- Holds one motor and the two bearings of a geared quadcopter rotor in line, inside the end of an arm.
- Datum: rotor axis, z = 0 at the joint of the two body shells, arm toward -x.
- Motor: can 8.5 x 20 mm, axis at x = -10.8, lower end at z = -9.5, shaft and 3 mm boss downward. It goes in from above with its pinion on, 3.75 mm across. Its leads leave at the top and run down on the far side from the rotor.
- Bearings: two 3 x 6 x 2 mm, outer end faces at z = -8 and +13.
- Shells: five ledges at z = -2.2 and five clamps at z = 0, beyond radius 10.2 and 10.4, at 0, ±50 and ±125°. Two bosses face each other at x = -20.5, z = -1.2 and 0, round a 1.7 mm screw.
- Room: radius 12 round the rotor, open into the arm; 8.2 mm across round the rotor's axis above z = 6; 10.8 mm across round the motor above z = 4; a 19 mm gear turns below z = -11.2, and its 5.3 mm hub reaches up to the lower bearing; the propeller's hub turns above z = 13.3.
- Loads: tooth force 1.0 N, lift 0.52 N, motor heat up to 2 W, damp air.
- 400,000 a year.

The gear mesh depends on the 10.8 mm between motor and rotor, so both seats belong in one piece. I mould it in PA6 with 30% glass, which moves less with damp and heat than plain PA6.

A 7.5 mm tube carries the bearings at its ends, 19 mm apart between centres. The seats are 5.94 mm, 0.06 mm tight, and leave a 0.78 mm wall.

The motor stands in a 10.5 mm sleeve on a 1 mm floor. Three ribs on an 8.4 mm circle grip the can, so its fit does not depend on the whole bore. A slit 5.8 mm wide, open from z = 1.2 up, gives the leads their way down and lets the top 7.8 mm of the sleeve spring. Below it the sleeve is a closed ring, whose wall must bend between the ribs.

A ring of 11.6 mm radius, 2.2 mm deep with 1 mm cross spokes, fills the height between ledges and clamps. A 1.2 mm ear fits between the bosses, so the screw stops the carrier from turning. The mould parts through the ring, and two pins meet in the tube.

The model, in CadQuery:

```python
"""Motor carrier."""

import math
import cadquery as cq

ROTOR_U = 116
SEAM = 94  # the shells' joint; like MOTOR_Z, TUBE_LOW, TUBE_TOP and SLEEVE_TOP, a height above the ground under the quadcopter
BIG, SMALL = 1.7, 1.4  # tapping screws
CLEAR = {BIG: 1.9, SMALL: 1.6}
NECK_U = 95.5
MODULE = 0.3
PINION_TEETH = 10
GEAR_TEETH = 62
CENTRES = MODULE * (PINION_TEETH + GEAR_TEETH) / 2
MOTOR_D = 8.5
MOTOR_Z = 84.5
BEARING_D = 6
BEARING_W = 2
TUBE_D, TUBE_LOW, TUBE_TOP = 7.5, 86, 107
SLEEVE_D, SLEEVE_TOP = 10.5, 103
RING_R, RING_H, EAR_T = 11.6, 2.2, 1.2


def peg(tip, root, d, draft=0.6):
    """A round boss or core pin, d across at its tip, that widens toward its root."""
    way = cq.Vector(root) - cq.Vector(tip)
    grow = way.Length * math.tan(math.radians(draft))
    return cq.Solid.makeCone(d / 2, d / 2 + grow, way.Length, cq.Vector(tip), way)


def fin(xs, ys, zs, draft=0.6):
    """A rib or block of these spans at its tip. Along z the span runs from the tip to the root, toward which it widens."""
    tip, root = zs
    width, depth = max(xs) - min(xs), max(ys) - min(ys)
    grow = abs(root - tip) * math.tan(math.radians(draft))
    return (
        cq.Workplane("XY", origin=(sum(xs) / 2, sum(ys) / 2, tip))
        .rect(width, depth)
        .workplane(offset=root - tip)
        .rect(width + 2 * grow, depth + 2 * grow)
        .loft(ruled=True)
    )


def both(half):
    return -half, half


CARRIER_PARTING = -EAR_T / 2


def sleeve_slit():
    """The motor's leads come down through it, and it lets the upper part of the sleeve spring."""
    return fin((-CENTRES - 7, -CENTRES - 2), both(2.9), (1.2, SLEEVE_TOP - SEAM + 1), draft=1)


def make_motor_carrier():
    """About the rotor's axis, with the ring's top at z = 0."""
    low, top, floor, mid, ear = TUBE_LOW - SEAM, TUBE_TOP - SEAM, MOTOR_Z - SEAM, CARRIER_PARTING, NECK_U - ROTOR_U
    carrier = (
        cq.Workplane("XY").circle(RING_R).circle(RING_R - 1.1).extrude(-RING_H)
        .union(cq.Workplane("XY").rect(1, 2 * RING_R - 1).extrude(-RING_H))
        .union(cq.Workplane("XY").rect(2 * RING_R - 1, 1).extrude(-RING_H))
        .union(cq.Workplane("XY", origin=(ear + 3, 0, 0)).slot2D(6 + 4.6, 4.6).extrude(-EAR_T))
    )
    for z in (low, top):
        carrier = carrier.union(peg((0, 0, z), (0, 0, mid), TUBE_D, draft=1))
    for z in (floor - 1, SLEEVE_TOP - SEAM):
        carrier = carrier.union(peg((-CENTRES, 0, z), (-CENTRES, 0, mid), SLEEVE_D, draft=1))
    for z in (low + 0.5, SLEEVE_TOP - SEAM - 0.5):
        carrier = carrier.union(fin((-CENTRES + 3, -2), both(0.5), (z, mid)))

    # seats for two bearings 3 x 6 x 2, 0.06 tight, with lead-ins; gear and propeller shut them in
    seat = BEARING_D / 2 - 0.03
    bore = (
        cq.Workplane("XZ")
        .polyline([(0, low), (seat + 0.15, low), (seat, low + 0.3), (seat, low + BEARING_W), (2.55, low + BEARING_W), (2.45, mid), (2.63, top - BEARING_W),
                   (seat, top - BEARING_W), (seat, top - 0.3), (seat + 0.15, top), (0, top)])
        .close()
        .revolve(360, (0, 0, 0), (0, 1, 0))
    )
    carrier = carrier.cut(bore)
    carrier = carrier.cut(peg((-CENTRES, 0, floor), (-CENTRES, 0, top), MOTOR_D + 0.1, draft=0.55))

    # three straight ribs grip the 8.5 can, 0.1 tight
    ribs = (
        cq.Workplane("XY", origin=(-CENTRES, 0, floor))
        .polarArray(MOTOR_D / 2 - 0.05 + 0.25, 0, 360, 3)
        .rect(0.5, 0.6)
        .extrude(SLEEVE_TOP - MOTOR_Z - 2)
    )
    return (
        carrier.union(ribs)
        .cut(peg((-CENTRES, 0, floor - 2), (-CENTRES, 0, floor + 1), 4.6, draft=2))
        .cut(cq.Workplane("XY", origin=(ear, 0, -3)).circle(CLEAR[BIG] / 2).extrude(4))
        .cut(sleeve_slit())
    )


result = make_motor_carrier()
```
